One motor raises a vehicle's lift through two screws. Three equal gears are needed, one on the motor's gearbox shaft and one on each screw, with an idler between each pair of shafts.

- Idlers: 40 teeth, module 2, 20° pressure angle, 18 mm wide from the level of the end washer's clamping face, 75 mm from each neighbouring shaft.
- Shafts: 14 mm, with a 5 mm parallel key 18 mm long that starts 4 mm from the end washer.
- The gear is clamped over a length of 25 mm between a shoulder and an end washer. A fixed plate lies level with the shoulder, and around the motor's shaft four M5 screw heads stand 5 mm out of it toward the gear, on a 52 mm circle. The teeth must keep clear of both.
- Torque up to 13 N m on the motor's shaft, shared by two meshes; 150 rpm.
- The screws run back under load, so a broken tooth would let one side drop.
- Grease lubrication in a closed pan.
- Quantity: 900 a year.

The centre distance leaves a pitch diameter of 2 × 75 − 80 = 70 mm, which is 35 teeth at module 2. The teeth are thinned by 0.1 mm for backlash.

Strength is not the limit. Half of 13 N m at a 35 mm radius is about 185 N on a tooth, roughly 14 N/mm² at its root over 18 mm of width. Wear matters more, since a failed tooth drops the load. The gear is therefore made of 16MnCr5, turned, hobbed and case-hardened, and the bore is ground afterwards to remove distortion.

A hub of 28 mm diameter extends the gear to 25 mm. It fills the space between shoulder and washer, carries the key over its whole length and keeps the teeth 7 mm from the fixed plate, which leaves 2 mm to the screw heads. The keyway is broached right through, before hardening, and leaves 4.7 mm of hub above it.

CAD program (CadQuery, mm):

```python
"""Spur gear."""

import math
import cadquery as cq

GEAR_KEYWAY = (5, 9.3)
MODULE = 2
GEAR_TEETH = 35
BACKLASH = 0.1
GEAR_W = 18
GEAR_HUB = (28, 25)
GEAR_BORE = 14


def keyway(width, reach, z0, z1):
    return cq.Workplane("XY", origin=(0, 0, z0)).box(reach, width, z1 - z0, centered=(False, True, False))


def involute_teeth(teeth):
    """A 20 degree spur gear with a tooth on +x."""
    pitch = MODULE * teeth / 2
    base, tip, root = pitch * math.cos(math.radians(20)), pitch + MODULE, pitch - 1.25 * MODULE
    involute = lambda r: math.tan(math.acos(min(base / r, 1))) - math.acos(min(base / r, 1))
    half = lambda r: (math.pi * MODULE / 2 - BACKLASH) / (2 * pitch) + involute(pitch) - involute(r)
    polar = lambda r, a: (r * math.cos(a), r * math.sin(a))
    radii = [root + (tip - root) * k / 5 for k in range(6)]
    step = 2 * math.pi / teeth
    profile = cq.Workplane("XY").moveTo(*polar(root, -half(root)))
    for a in (k * step for k in range(teeth)):
        up, down = [polar(r, a - half(r)) for r in radii], [polar(r, a + half(r)) for r in radii[::-1]]
        profile = (
            profile.spline(up[1:], includeCurrent=True)
            .threePointArc(polar(tip, a), down[0])
            .spline(down[1:], includeCurrent=True)
            .threePointArc(polar(root, a + step / 2), polar(root, a + step - half(root)))
        )
    return profile.close()


gear = (
    involute_teeth(GEAR_TEETH)
    .extrude(GEAR_W)
    .union(cq.Workplane("XY").circle(GEAR_HUB[0] / 2).extrude(GEAR_HUB[1]))
    .cut(cq.Workplane("XY").circle(GEAR_BORE / 2).extrude(GEAR_HUB[1]))
    .faces(">Z")
    .edges("%CIRCLE")
    .chamfer(0.5)
    .cut(keyway(*GEAR_KEYWAY, 0, GEAR_HUB[1]))
)

result = gear
```
